- Two of these hold the plates of a small wheel gearbox in line and at their distance.
- Plates: aluminium 7075, 5 mm thick, inner faces 6 mm apart, each with two 3.00 mm bores 34.4 mm apart.
- A gear of 24.2 mm over its teeth fills the gap between the plates. Its axis is 15.1 mm from the nearer bore.
- The head of a motor screw, 5.7 mm across, also stands in the gap. Its axis is 5.7 mm from the same bore.
- Gear forces push the plates sideways against each other with up to 160 N, in both directions.
- The gearbox has to hold together as a unit before it is mounted.
- Nothing may stand out beyond the plates' outer faces.
- Warms up in use, indoors.
- Quantity: 480 a year.

A plain pin would line the plates up but leave their distance to something else. A collar 6 mm long between two spigots does both jobs, and its faces keep the plates parallel.

The spigots are 3.02 mm, a press fit of 0.02 mm in the bores, so the gearbox holds together on the bench. They are 4 mm long in 5 mm plates and stay 1 mm inside the outer faces. A taper at each end starts them straight.

The collar is 5 mm wide. The gear's teeth leave 3.0 mm from the dowel's axis and the motor screw's head 2.85 mm, so 0.5 mm and 0.35 mm of air remain.

If one dowel took the whole 160 N, its 7.1 mm² would see 23 MPa in shear. Bending counts for more: over half the 6 mm gap the force makes 160 N × 3 mm = 480 N mm, which is 178 MPa in a spigot where it meets the collar. 7075-T6 yields at about 500 MPa. Shared evenly by the two dowels, the load bends each with 89 MPa; the alloy bears about 160 MPa through 5 × 10⁸ reversals, which leaves a factor of 1.8 for the sharp corner at the collar. Aluminium is therefore enough, and the plates' own alloy, 7075, keeps the press fit as the gearbox warms up. The dowel is turned from 6 mm bar, from both ends.

CAD program (FreeCAD, mm):

```python
"""Gearbox dowel."""

import FreeCAD as App
import Part
from FreeCAD import Vector

UP = Vector(0, 0, 1)
PLATE_T = 5
MOTOR_PLATE_Y = 34
GEAR_PLATE_Y = 45
DOWEL_D = 3
DOWEL_LENGTH = 4


def turned(profile):
    points = [Vector(r, 0, z) for r, z in profile]
    face = Part.Face(Part.makePolygon(points + points[:1]))
    return face.revolve(Vector(0, 0, 0), UP, 360)


PLATE_GAP, DOWEL_R = GEAR_PLATE_Y - MOTOR_PLATE_Y - PLATE_T, DOWEL_D / 2 + 0.01
GEARBOX_DOWEL = [(0, -DOWEL_LENGTH), (1.2, -DOWEL_LENGTH), (DOWEL_R, 0.6 - DOWEL_LENGTH), (DOWEL_R, 0), (2.5, 0), (2.5, PLATE_GAP), (DOWEL_R, PLATE_GAP), (DOWEL_R, PLATE_GAP + DOWEL_LENGTH - 0.6),
                 (1.2, PLATE_GAP + DOWEL_LENGTH), (0, PLATE_GAP + DOWEL_LENGTH)]

result = turned(GEARBOX_DOWEL)
Part.show(result)
```
